- Worst load: 2.4 kN downward, with the hopper full and a person leaning on its rim.
- The part hangs one side of an inclined conveyor, with its hopper, on a stand.
- Datum: the stand's vertical mounting face, 50 mm high, at mid-height, where it meets the plane of the conveyor's side.
- On the mounting face: four M8 threads, 28 and 56 mm away from the conveyor, 13 mm above and below the middle.
- On the conveyor's side, square to that face: three M8 threads 32 mm apart, in a line that falls at 60° going away from that face. The middle one is 66 mm out from the mounting face and 5 mm below the datum.
- Near the conveyor's upper end, 636 mm above that middle thread, a nearly level strut on each side ties it to the stand and keeps it from tipping.
- Spilled, oily parts may fall on it.
- One per machine, 20 a year.

An angle from one 8 mm stainless 304 plate joins the two faces without a weld in the load path. It is laser cut and folded with a 12 mm inside radius. The holes are drilled in a jig afterwards, so the bend's tolerance doesn't shift one group against the other.

The foot covers the 50 mm mounting face. The bend ends 20 mm from the conveyor's side, and the nearest M8 heads begin at 21.5 mm, so they sit flat. The other leg follows the 60° line of its three screws, with its edges 10 to 12 mm from the centres of the outer ones.

The load acts 66 mm from the mounting face: 2,400 × 66 = 158 N m. On the upright leg's section of 8 × 50 mm that gives 48 MPa. The foot can't carry this moment alone: between the bend and the screws it would twist the plate, with a shear stress of 158,400 × 3.29 / (50 × 8²) = 163 MPa. That equals 282 MPa in tension, above the yield strength of about 210 MPa. The conveyor's struts take the moment instead, with 158 / 0.636 = 250 N, so they must be screwed tight before the hopper is filled or anyone leans on it. The sideways offset to the foot's screws adds twist. With the struts tight, the total is estimated at 100 MPa, half the yield strength, and should be tested.

The part in build123d (millimetres):

```python
"""Far elevator bracket; the elevator is the inclined conveyor.
The origin is the brief's datum: x runs away from the conveyor, y up, and z out from the mounting face."""

from build123d import *

CAP = 3
CENTRE = 408                                    # x of the elevator's middle, in the machine's axes
STAND_END = -662
TAB_Z = 334
TAB_H = 50
TAB_BOLTS = [(x, y) for x in (28, 56) for y in (-13, 13)]   # M8, from the elevator's side and the tab's middle
ANGLE_T, ANGLE_R, ANGLE_EDGE = 8, 12, 12        # the elevator hangs on two stainless angles
ANGLE_BOLTS, ANGLE_LINE = (925, 957, 989), -37  # M8: their places down the elevator from its head shaft, and their line's height, under the belt
SHEET, BEND = 2, 2                              # stainless sheet and its inside radius
NARROW = 104.5
LOW = -38
INCLINE, HEAD_Y, HEAD_Z = 60, -244, 1157        # the elevator's head shaft
ELEVATOR = Pos(CENTRE, HEAD_Y, HEAD_Z) * Rot(INCLINE, 0, 0) * Rot(0, 0, 180) * Pos(0, 0, -LOW)
SIDE_X = NARROW + SHEET                         # outside of the elevator's sheets
CLEAR = {3: 3.4, 4: 4.5, 5: 5.5, 6: 6.6, 8: 9, 10: 11}
X, Y, Z = Vector(1, 0, 0), Vector(0, 1, 0), Vector(0, 0, 1)
CUT = Mode.SUBTRACT


def point(frame, *p):
    return (frame * Pos(Vector(*p))).position


def aim(at, towards):
    """A place at a point, with its z axis that way."""
    return Plane(origin=at, z_dir=towards).location


def rod(d, spots, towards, length, mode=Mode.ADD):
    with Locations(*[aim(s, towards) for s in spots]):
        Cylinder(d / 2, length, align=(Align.CENTER, Align.CENTER, Align.MIN), mode=mode)


def drill(d, spots, towards, depth):
    rod(d, spots, towards, depth, CUT)


def panel(corners, side, t=SHEET):
    """A flat of sheet on these corners, with its thickness toward side. Gives the face that it stands on."""
    face = Face(Wire.make_polygon([Vector(c) for c in corners]))
    face = face if face.normal_at().dot(Vector(side)) > 0 else -face
    extrude(face, t, dir=face.normal_at())
    return face


def flange(face, a, b, angle, shape, t=SHEET, r=BEND):
    """A bend at the edge a-b of a panel, toward its thickness if the angle is positive, and the flat beyond it.
    shape: the flat's length, or its other corners from b round to a, which are dropped onto it."""
    a, b, up = Vector(a), Vector(b), face.normal_at()
    out = up.cross(b - a).normalized()
    out = -out if face.is_inside((a + b) / 2 + out * 0.5, 0.01) else out
    centre = a + up * (t + r if angle > 0 else -r)
    axis = Axis(centre, out.cross(up) * (1 if angle > 0 else -1))
    revolve(Face(Wire.make_polygon([a, b, b + up * t, a + up * t])), axis, abs(angle))
    a, b = (centre + (v - centre).rotate(axis, abs(angle)) for v in (a, b))
    up, out = up.rotate(axis, abs(angle)), out.rotate(axis, abs(angle))
    rest = [Vector(c) - up * (Vector(c) - a).dot(up) for c in shape] if isinstance(shape, list) else [b + out * shape, a + out * shape]
    return panel([a, b, *rest], up, t)


TAB_Y = STAND_END + CAP + 2


def tab_place(side):
    """On the face of a stand tab: x runs away from the elevator, and z toward the hopper."""
    return Plane((CENTRE + side * SIDE_X, TAB_Y, TAB_Z), x_dir=X * side, z_dir=-Y).location


side = 1

on_back = lambda y, z=ANGLE_LINE: point(tab_place(side).inverse() * ELEVATOR, -side * SIDE_X, y, z)
w, start, foot, edge = TAB_H / 2, ANGLE_T + ANGLE_R, TAB_BOLTS[-1][0] + ANGLE_EDGE, ANGLE_EDGE
first, last = ANGLE_BOLTS[0], ANGLE_BOLTS[-1]
back = [on_back(first - edge, ANGLE_LINE + 2), on_back(first - 2, ANGLE_LINE + edge), on_back(last + edge, ANGLE_LINE + edge), on_back(last + edge, ANGLE_LINE - edge)]
with BuildPart() as p:
    sole = panel([(start, -w), (foot, -w), (foot, w), (start, w)], Z, ANGLE_T)
    flange(sole, (start, -side * w), (start, side * w), 90, back, ANGLE_T, ANGLE_R)
    drill(CLEAR[8], TAB_BOLTS, Z, ANGLE_T)
    drill(CLEAR[8], [on_back(y) for y in ANGLE_BOLTS], X, ANGLE_T)

result = p.part
```
